Each post of a rolling robot frame stands on a swivel castor. This part closes the post's lower end and holds the castor.

- Post: steel tube 120 mm square, 3 mm wall, 6 mm outside corners, sawn square and open at the end. The part is joined to it for good.
- Castor: M16 stem, 25 mm of thread, in the middle of the post. It seats on a 30 mm hexagon. The floor is 190 mm below the seat and the wheel trails by 40 mm.
- On an uneven floor two castors carry everything: 1.4 kN each.
- Sideways push at the floor: 310 N for each castor.
- A worn castor must be replaceable from below, with no access to the inside of the post.
- 400 a year.

Nobody can reach a nut inside the post, so the plate itself carries the M16 thread. Its thickness of 20 mm gives 1.25 diameters of engagement, and the stem's last 5 mm stand free in the hollow post.

The stem also tips the plate: 1400 N × 40 mm plus 310 N × 190 mm is about 115 N m. Half of that goes to each side of the hole. The wheel load adds 1400 × 114 / 4 = 40 N m across the post. Over the section beside the hole, 104 × 20² / 6 = 6930 mm³, the stress is (57 + 40) / 6.93 = 14 MPa, so the thread and not the bending sets the thickness.

S235 welds to the post and can be laser-cut. The outline repeats the post's 120 mm square and 6 mm corners, so the seam can be dressed flush. The hole is drilled and tapped afterwards.

CAD program (CadQuery, mm):

```python
"""Foot plate."""

import cadquery as cq

POST = 120
TUBE_CORNER = 6
FOOT_THICK = 20

result = (
    cq.Workplane("XY")
    .rect(POST, POST)
    .extrude(FOOT_THICK)
    .edges("|Z")
    .fillet(TUBE_CORNER)
    .faces(">Z")
    .workplane()
    .hole(16)  # M16 for the castor's stem
)
```
